A barcode reader has to stand beside the plates on a laboratory robot's deck. Please design its support.

Take the fixing hole in the deck's top as datum. The deck is 8 mm thick there, with a 5.5 mm hole, and an M5 x 18 screw comes up from below. The reader's flat underside must lie 94 mm above the deck. An M5 x 30 screw passes down through the reader and enters the support by 9.4 mm. The reader weighs 60 g and measures 38 mm across; its hole lies 16 mm from its rear edge. It is turned by hand to aim it, then tightened.

Someone will lean on it while loading: allow 50 N sideways at 107 mm above the deck. The deck is wiped with ethanol. 80 a year.

A plain round post does this: it has no direction, so the reader can be aimed before its screw is tightened. I use 16 mm bright bar in 6061, faced to 94 mm, tapped M5 at both ends and anodised. The threads are 12 mm deep and take 10 mm of the lower screw and 9.4 mm of the upper.

The diameter follows from the knock. 50 N at 107 mm tries to tip the post with 5.4 N m. A lower screw tightened to about 4 kN holds the foot down over a radius of 7.5 mm, which resists 30 N m. Bending in the bar is 5,400/402 = 13 MPa, so the joint governs and not the bar.

At 16 mm the post also stays under the reader's body. Both ends have a 0.5 mm chamfer.

CAD program (FreeCAD, mm):

```python
"""Reader post."""

import FreeCAD as App
import Part
from FreeCAD import Vector

PITCH = {3: 0.5, 4: 0.7, 5: 0.8, 6: 1, 8: 1.25, 12: 1.75, 16: 2}  # ISO metric coarse threads
LEAD_IN = 0.5
UP = Vector(0, 0, 1)
DOWN = Vector(0, 0, -1)
READER_POST = (16, 94)


def drilled(shape, spots, d, depth):
    return shape.cut([Part.makeCylinder(d / 2, depth, point, way * -1) for point, way in spots])


def blind_tapped(shape, spots, m, depth):
    """Thread to depth, and the core hole three pitches further."""
    shape = drilled(shape, spots, m - PITCH[m], depth + 3 * PITCH[m])
    return drilled(shape, spots, m, depth)


def rod(d, length, edge=LEAD_IN):
    piece = Part.makeCylinder(d / 2, length)
    rims = [e for e in piece.Edges if isinstance(e.Curve, Part.Circle)]
    return piece.makeChamfer(edge, rims)


d, length = READER_POST
post = rod(d, length)
post = blind_tapped(post, [(Vector(0, 0, length), UP), (Vector(0, 0, 0), DOWN)], 5, 12)

result = post
Part.show(result)
```
